This part joins a helicopter's main blade to its spindle and lets the blade turn about its long axis for pitch control. Radii are measured from the mast.

- Spindle: 10 mm across. A washer's face at radius 36 locates the inner bearing. The spindle ends at 73, with a screw and washer whose head reaches 80.6.
- Bearings: two of 10 x 19 x 5 mm, and one thrust bearing 10 x 18 x 5.5 mm with a 0.5 mm shim, held by that washer.
- Blade root: 18.2 mm thick with its doublers, plus a friction washer on each face, picked from 0.1 to 0.6 mm. It swings on an M6 bolt at radius 109 and must fold 120 degrees. It is 42 mm wide, and reaches up to 26 mm inboard of the bolt as it swings.
- Pitch arm: its foot lies flat, 12.5 mm ahead of the pitch axis, with 3.4 mm holes at radii 46 and 55.
- Blade pull: 2,650 N.
- 300 a year, outdoors.

Nearly everything here is round about one axis, so I turn it from 7075 bar and mill only the fork and flats.

The inner bearing sits at radius 36. The outer one sits at 62, so that shim and thrust bearing end level with the spindle at 73. Between the seats the bore narrows to 16 mm. Its outer shoulder carries the blade's pull through the outer bearing's ring. The shoulder's edge is broken by 0.5 mm and the ring's corner by 0.3 mm, so they meet between 17 and 18.4 mm across: 2,650 N on 39 mm² is 68 MPa, which 7075 bears easily.

The fork starts at radius 75 and is 19.1 mm wide, which takes the root with two 0.4 mm washers and 0.1 mm of play. The bore behind it is just narrower, so the tines keep their whole faces to clamp with. The slot is open on both sides for folding.

The tines are just under 4 mm thick. Beside the bolt hole each has about 50 mm², so they see 26 MPa. A flat on the leading side, with two M3 threads, takes the pitch arm.

The model, in CadQuery:

```python
"""Blade grip. z is the radius from the mast, y points up and -x to the blade's leading side; FORE and RIGHT only name +x and -y here."""

import math
import cadquery as cq

FORE = (1, 0, 0)
RIGHT = (0, -1, 0)
BEARINGS = {"6800": (10, 19, 5)}
GRIP_R, GRIP_D, FORK_D, FORK_R, BLADE_BOLT_R, GRIP_END, ROOT_T = 36, 27, 30, 75, 109, 120, 15
DOUBLER_T, GLUE, DRAG_T = 1.5, 0.1, 0.4     # on each face of a blade's root: doubler, its glue line, drag washer


def seat(bearing):
    """The bore for a bearing's outer ring, and the ring's width. N7."""
    _, d, width = BEARINGS[bearing]
    return d - 0.01, width


def seat_step(bearing, z, end=None):
    d, width = seat(bearing)
    return d, z, end or z + width


def turned(outside, inside, edge=0.3):
    """The (r, z) outline of a turned piece from its steps (d, from, to), with all outer edges broken."""
    points = [(d / 2, z) for d, *ends in outside for z in ends] + [(d / 2, z) for d, *ends in inside[::-1] for z in ends[::-1]]
    broken = []
    for a, b, c in zip([points[-1], *points], points, [*points[1:], points[0]]):
        if (b[0] - a[0]) * (c[1] - b[1]) - (b[1] - a[1]) * (c[0] - b[0]) > 0:
            size = round(min(edge, 0.35 * math.dist(a, b), 0.35 * math.dist(b, c)), 2)
            broken += [tuple(v + (w - v) * size / math.dist(b, p) for v, w in zip(b, p)) for p in (a, c)]
        else:
            broken.append(b)
    return broken


OUTER_BEARING_R = 62
GRIP = turned([(24, GRIP_R, GRIP_R + 2), (GRIP_D, GRIP_R + 2, FORK_R - 6), (FORK_D, FORK_R - 6, GRIP_END)],
              [seat_step("6800", GRIP_R), (16, GRIP_R + 5, OUTER_BEARING_R), seat_step("6800", OUTER_BEARING_R, GRIP_END)], 0.5)
ROOT_STACK = ROOT_T + 2 * (GLUE + DOUBLER_T)
FORK_GAP = ROOT_STACK + 2 * DRAG_T + 0.1
GRIP_FLAT = 12.5
FORK_FLAT = 13.5
ARM_SCREW_RS = (46, 55)
ARM_FLAT_R = 62

grip = cq.Workplane("XZ").polyline(GRIP).close().revolve(360, (0, 0, 0), (0, 1, 0))

fork = cq.Workplane("XY", origin=(0, 0, FORK_R))
grip = grip.cut(fork.box(40, FORK_GAP, 50, centered=(True, True, False)))
grip = grip.cut(fork.rarray(1, 2 * FORK_FLAT + 10, 1, 2).rect(40, 10).extrude(50))

grip = grip.cut(cq.Workplane("XY").box(10, 40, 2 * ARM_FLAT_R).translate((-GRIP_FLAT - 5, 0, 0)))

GRIP_BOLT = cq.Plane((0, FORK_FLAT, BLADE_BOLT_R), FORE, RIGHT)
grip = grip.cut(cq.Workplane(GRIP_BOLT).circle(6.1 / 2).extrude(2 * FORK_FLAT))

for r in ARM_SCREW_RS:
    GRIP_TAP = cq.Plane((-GRIP_FLAT, 0, r), RIGHT, FORE)
    grip = grip.cut(cq.Workplane(GRIP_TAP).circle(3 / 2).extrude(5))

result = grip
```
